The nose camera of an underwater vehicle looks ahead through this part. Heights count from the floor of its seat in the nose flange. The seat is 152.4 mm across and 10 mm deep, with a 136 mm bore behind it. In the floor lies an O-ring of 2.65 mm cord, in a groove 2 mm deep and 3.6 mm wide at 71.8 mm radius. A flat clamping ring with a 136 mm opening is screwed down onto the flange, at 10 mm height, and must land there metal to metal. The lens ends 2 mm behind the seat's floor. Outside is chlorinated pool water, down to 10 m (0.1 MPa). Make one a year.

Clear cast acrylic sheet of 12 mm keeps its factory surface for the camera, so the film stays on while the part is routed. Such sheet may measure 10.4 to 13.6 mm, which would upset both ring and clamp. I therefore mill the rim to 9.9 mm, measured from the sealing face. The clamping ring then lands on the flange, and the O-ring is squeezed to 2.1 mm (21%), or to 2.0 mm (25%) when water presses the disc home.

The disc is 152 mm across, 0.4 mm less than its seat. The middle keeps the sheet's thickness as a 135.2 mm boss, which stands in the 136 mm opening.

At 10.4 mm, the thinnest case, the stress is 1.26 x 0.1 x (68/10.4)² = 5.4 MPa. The middle bends in by about 0.4 mm and stays clear of the lens. The lower edge is broken by 0.5 mm.

The model, in CadQuery:

```python
"""Window."""

import cadquery as cq

EDGE = 0.5  # chamfer on the disc's lower edge
FLANGE_BORE = 136
WINDOW_D, WINDOW_T, WINDOW_PLAY, WINDOW_SEAT_H = 152, 12, 0.4, 10  # as cast, the sheet is 10.4 to 13.6 thick
WINDOW_BOSS_D = FLANGE_BORE - 2 * WINDOW_PLAY
WINDOW_RIM_T = WINDOW_SEAT_H - 0.1  # milled to size, so the bezel lands on the flange whatever the sheet

result = (
    cq.Workplane("XY")
    .circle(WINDOW_D / 2)
    .extrude(WINDOW_RIM_T)
    .faces(">Z")
    .workplane(origin=(0, 0, 0))
    .circle(WINDOW_BOSS_D / 2)
    .extrude(WINDOW_T - WINDOW_RIM_T)
    .faces("<Z")
    .edges()
    .chamfer(EDGE)
)
```
